Wanted: the gripping side of a soft thumb, from just outside the palm to the tip. Distances are from the palm's axis, along the thumb.

A flat dividing sheet, 52 mm wide, runs the thumb's whole length, and this wall is sealed to it along both edges to make a chamber. Toward the palm, a root wall of the same half-round section, 22 mm high and 44 mm wide, ends at 54 mm; your piece joins it airtight. At the tip everything is sealed flat from 202 to 213 mm.

Air at up to 1.3 bar fills this chamber to straighten the thumb, and the chamber behind the divider to close it by up to 45°. Filled, this side must let the thumb come fully straight; when the thumb closes, it has to shorten without lifting off the divider. It touches people and objects. We build two a year.

To let the thumb come straight, this side must be as long as the dividing sheet, so when the thumb closes the spare length has to go somewhere. Three shallow creases, at 124, 150 and 176 mm, give it a place to fold. They dip only about 1.5 mm below the 22 mm crown, so the gripping side stays nearly smooth. Nearer the palm it is plain.

The sheet is polyethylene weave with LDPE film, 0.4 mm thick, stretched over a pad and trimmed. Flat edges 4 mm wide are sealed to the divider, and the last 11 mm lies flat for the tip's seal. Between the creases the wall is held to 44 mm wide, as in its plain part, so that the full 4 mm lies on the 52 mm divider. If it swelled to 46.5 mm there, its edges would overhang the divider by up to 1.25 mm a side, and only 2.75 mm would be sealed.

At the palm end it begins at 46 mm and lies over the root wall for 8 mm. The air pulls this joint lengthwise with 0.13 × 760 mm² = 99 N. Over some 69 mm of arc the lap carries that in shear at about 0.2 MPa, where a butt joint would have only the sheet's edge.

CAD program (FreeCAD, mm):

```python
"""Thumb face."""

import FreeCAD as App
import Part
from FreeCAD import Vector

WALL = 0.4
INSET = 0.6 * WALL  # of a bulge's inside, all round
ROUND = 0.552  # handle of a quarter circle
FINGER_SEAM, FINGER_HALF, FINGER_HIGH = 4, 22, 22
PLEATS, WELD, TIP, CREASE = (124, 150, 176), 202, 213, 20.5
LAP, LAP_AT, CREASE_WIDE = 8, 50, 1.2


def bezier(points):
    """A curve by its control points; a line if they are in line."""
    way = (points[-1] - points[0]).normalize()
    if all((p - points[0]).cross(way).Length < 1e-9 for p in points):
        return Part.makeLine(points[0], points[-1])
    curve = Part.BezierCurve()
    curve.setPoles(list(points))
    return curve.toShape()


def patch(net):
    """A face by its rows of control points; a plane face if they lie in one plane."""
    normal = (net[-1][-1] - net[0][0]).cross(net[-1][0] - net[0][-1]).normalize()
    if all(abs((p - net[0][0]).dot(normal)) < 1e-9 for row in net for p in row):
        sides = (net[0], [row[-1] for row in net], net[-1], [row[0] for row in net])
        return Part.Face(Part.Wire([bezier(side) for side in sides]))
    surface = Part.BezierSurface()
    surface.increase(len(net) - 1, len(net[0]) - 1)
    for u, row in enumerate(net, 1):
        for v, p in enumerate(row, 1):
            surface.setPole(u, v, p)
    return surface.toShape()


def closed(faces):
    sewn = Part.makeCompound(faces)
    sewn.sewShape()
    solid = Part.makeSolid(sewn.Shells[0])
    if solid.Volume < 0:
        solid.reverse()
    return solid


def finger_runs():
    """Runs of rows (station, shift along it, half width, half flat, height, and the sheets under it) toward the tip."""
    span, start, end, gap = PLEATS[-1] - PLEATS[-2], LAP_AT - LAP / 2, LAP_AT + LAP / 2, CREASE_WIDE / 2
    fold = (FINGER_HALF - 1, 2, CREASE)
    crest = (FINGER_HALF + 1 / 3, 2, 2 * FINGER_HIGH - CREASE)  # a curve's handle: between two creases the wall swells to FINGER_HALF, so its edges stay on the divider
    crown = (FINGER_HALF, 2, FINGER_HIGH)
    lap = [(start, 0, *crown), (start, LAP / 3, *crown), (end, -LAP / 3, *crown), (end, 0, *crown)]
    tip, reach = (FINGER_HALF - 1, 2, 0), WELD - PLEATS[-1]
    plain = max(end + 2 * WALL, PLEATS[0] - span)  # the thumb is plain as far as here
    curves = [[(*row, 1) for row in lap], [(end + WALL, 0, *crown)],
              [(plain, 0, *crown), (plain, 1, *crown), (PLEATS[0], -span / 4.5, *crown), (PLEATS[0], -gap, *fold)],
              *([(a, gap, *fold), (a, span / 3, *crest), (b, -span / 3.5, *crest), (b, -gap, *fold)] for a, b in zip(PLEATS, PLEATS[1:])),
              [(PLEATS[-1], gap, *fold), (PLEATS[-1], reach / 2.5, *crest), (WELD, -reach / 4, FINGER_HALF - 1, 2, 15), (WELD, 0, *tip)],
              [(TIP, 0, *tip)]]
    runs = [curves[0]]
    for curve in curves[1:]:  # straight runs lie between the curves
        runs += [[runs[-1][-1], curve[0]], curve]
    return [run for run in runs if len(run) > 1]


def finger_section(outer, half, flat, high, under=0):
    """Control points (across, out) of the five curves across the inner or outer face of a finger's sheet."""
    layer = under + outer
    w, base = half + (layer - 1) * INSET, (layer + 0.5) * WALL
    arc = [(flat, base + high), (flat + ROUND * (w - flat), base + high), (w, base + ROUND * high), (w, base)]
    right = [arc, [(w, base), (half + FINGER_SEAM, base)]]
    return [*([(-x, n) for x, n in curve[::-1]] for curve in right[::-1]), [(-flat, base + high), (flat, base + high)], *right]


def section(*size):
    outer, inner = finger_section(True, *size), finger_section(False, *size)
    return [*outer, [outer[-1][-1], inner[-1][-1]], *(curve[::-1] for curve in inner[::-1]), [inner[0][0], outer[0][0]]]


def finger_skin():
    """A solid along a digit's sheet through closed sections."""
    loops = [[[[Vector(x, s + shift, n) for x, n in curve] for curve in section(*size)] for s, shift, *size in run]
             for run in finger_runs()]
    faces = [patch(net) for run in loops for net in zip(*run)]
    ends = [Part.Face(Part.Wire([bezier(curve) for curve in end])) for end in (loops[0][0], loops[-1][-1])]
    return closed(faces + ends)


result = finger_skin()
Part.show(result)
```
